The controller of a prosthetic hand sits in a flat two-part housing on the forearm, and this is the lower part, which carries the board and keeps sweat out. From its hand end, centre line and underside, it meets a lid 44 × 67 mm with 1.3 mm walls at height 6; a board 34 × 52 × 1 mm lies with its underside at 3.2, held by 2.2 mm screws that come from below, through the battery cradle that the housing stands on, at x = ±13.5, y = 19 and 49, and a switch at x = 10.5, y = 9 is pressed with about 4 N. A wiring neck 32 × 6.6 mm with a collar 33.6 × 8.2 mm enters the end wall at height 6, two pairs of 0.9 mm battery leads enter at y = 64, one through each side at height 3.9, rising inward at 35°, and 200 are needed a year.

At 200 a year it is printed in PA12 and painted, which also allows the sloping lead slots without mould slides.

It is a shallow tray with 1.3 mm walls that matches the lid's outline. Four 5 mm bosses lift the board to 3.2 mm, leaving 1.9 mm under it for solder joints. Their 2.6 mm holes let the screws pass through to the lid, so the same four screws clamp lid, board, base and cradle. The switch lies beyond the bosses, near the board's end, where each press would bend the board. A 3 mm post stands under it.

Sweat would creep through a plain butt seam. An upstand 0.9 mm thick rises 1.3 mm inside the lid, with a 0.3 mm gap for silicone. It is interrupted for the neck's collar, and the neck is bedded in the same silicone. The leads pass below the upstand, and their slots only notch its foot. Each lead slot is 2.3 × 1.3 mm. Two leads fill 43% of it, and a bead of silicone must close the rest. The screw holes are open to the underside too, so each screw goes in with a dab of silicone.

The part in FreeCAD (millimetres):

```python
"""Band base. Its hand end lies at y = 78 and its underside at z = 74."""

import math
import FreeCAD as App
import Part
from FreeCAD import Vector

PRINT_FIT = 0.3
BRIDGE_Z = 80
NECK = (32, 6.6, 2.8)
COLLAR = 0.8
CASE_FROM, CASE_TO, CASE_FLOOR, CASE_SEAM, CASE_TOP, CASE_WALL = 78, 145, 74, 80, 86, 1.3
CASE_SIDE = [(18, CASE_FLOOR), (22, 79.6), (22, 82.4), (15, CASE_TOP)]
CASE_SCREWS = [(x, y) for y in (97, 127) for x in (-13.5, 13.5)]
CASE_BOSS = 5
CASE_ROUND = 2.4
BOARD_Y = 109.5
BOARD_Z = 77.2
BOARD_HOLE = 2.4
BUTTON_AT = (10.5, 87)
BUTTON_STEM = 3
LAP_T, LAP_H, LAP_FOOT = 0.9, 1.3, 0.8  # the base's upstand inside the lid
POWER_SLOT = (2.3, 1.3)
POWER_SLOT_AT = (142, 78.9)
OUTLET_Z = 2.2
CRADLE_X = 37.6
CRADLE_Z = 63.5
CRADLE_TILT = 35
BATTERY_FROM = 77
BATTERY_W = 39
CRADLES = [
    App.Placement(Vector(side * CRADLE_X, BATTERY_FROM, CRADLE_Z), App.Rotation(Vector(0, 1, 0), side * CRADLE_TILT))
    for side in (1, -1)
]


def rod(d, x, y):
    """An upright rod from the case's underside to the board."""
    return Part.makeCylinder(d / 2, BOARD_Z - CASE_FLOOR, Vector(x, y, CASE_FLOOR))


def duct(wide, high, radius, y0, y1, z=BRIDGE_Z):
    box = Part.makeBox(wide, y1 - y0, high, Vector(-wide / 2, y0, z - high / 2))
    long_edges = [e for e in box.Edges if abs(e.Vertexes[0].Point.y - e.Vertexes[1].Point.y) > 0.01]
    return box.makeFillet(radius, long_edges)


def grown(section, by):
    wide, high, radius = section
    return wide + 2 * by, high + 2 * by, radius + by


def lead_outlet(side, at):
    """The sloping slot for a pair of battery leads through the housing's side. A bead of silicone round them seals it."""
    y, (wide, high) = POWER_SLOT_AT[0] - BATTERY_FROM, POWER_SLOT
    length = BATTERY_W / 2 + 5
    slot = Part.makeBox(length, wide, high, Vector(min(0, -side * length), y - wide / 2, OUTLET_Z - high / 2))
    return slot.transformed(at.toMatrix())


def case_section(y, inset=0):
    """The case's rounded section at y, drawn in by inset."""
    points = [Vector(x, y, z) for x, z in CASE_SIDE + [(-x, z) for x, z in CASE_SIDE[::-1]]]
    radius = CASE_ROUND - inset
    arcs = []
    for i, corner in enumerate(points):
        before = (points[i - 1] - corner).normalize()
        after = (points[(i + 1) % len(points)] - corner).normalize()
        half = before.getAngle(after) / 2
        inward = (before + after).normalize()
        centre = corner + inward * (CASE_ROUND / math.sin(half))
        reach = CASE_ROUND / math.tan(half)
        start = centre + (corner + before * reach - centre) * (radius / CASE_ROUND)
        end = centre + (corner + after * reach - centre) * (radius / CASE_ROUND)
        arcs.append((start, centre - inward * radius, end))
    edges = []
    for i, (start, middle, end) in enumerate(arcs):
        edges.append(Part.Arc(start, middle, end).toShape())
        edges.append(Part.LineSegment(end, arcs[(i + 1) % len(arcs)][0]).toShape())
    return Part.Face(Part.Wire(edges))


def band_shell():
    shell = case_section(CASE_TO).extrude(Vector(0, CASE_FROM - CASE_TO, 0))
    shell = shell.makeFillet(1.2, [e for e in shell.Edges if e.CenterOfMass.y > CASE_TO - 0.01])
    hollow = case_section(CASE_TO - CASE_WALL, CASE_WALL)
    shell = shell.cut(hollow.extrude(Vector(0, CASE_FROM - CASE_TO + 2 * CASE_WALL, 0)))
    return shell.cut(duct(*grown(NECK, PRINT_FIT / 2), CASE_FROM, CASE_FROM + CASE_WALL))


def band_lap():
    """The upstand that sets the lid on the base. The gap round it holds the sealant."""
    wide, long = 2 * (CASE_SIDE[1][0] - CASE_WALL - PRINT_FIT), CASE_TO - CASE_FROM - 2 * (CASE_WALL + PRINT_FIT)
    middle = (CASE_FROM + CASE_TO) / 2

    def block(w, l, high):
        return Part.makeBox(w, l, abs(high), Vector(-w / 2, middle - l / 2, CASE_SEAM + min(high, 0)))

    rings = []
    for out, high in ((0, LAP_H), (2 * PRINT_FIT, -LAP_FOOT)):
        outer = block(wide + 2 * out, long + 2 * out, high)
        rings.append(outer.cut(block(wide - 2 * LAP_T, long - 2 * LAP_T, high)))
    lap = rings[0].fuse(rings[1]).removeSplitter()
    return lap.cut(duct(*grown(NECK, COLLAR + PRINT_FIT), CASE_FROM, BOARD_Y))


above_seam = Part.makeBox(60, 80, 10, Vector(-30, CASE_FROM - 5, CASE_SEAM))
base = band_shell().cut(above_seam)
base = base.fuse(band_lap()).removeSplitter()
for side, at in zip((1, -1), CRADLES):
    base = base.cut(lead_outlet(side, at))

posts = [rod(CASE_BOSS, x, y) for x, y in CASE_SCREWS]
posts.append(rod(BUTTON_STEM, *BUTTON_AT))  # a post backs the board under the switch
base = base.multiFuse(posts).removeSplitter()
for x, y in CASE_SCREWS:
    base = base.cut(rod(BOARD_HOLE + 0.2, x, y))

result = base.removeSplitter()
Part.show(result)
```
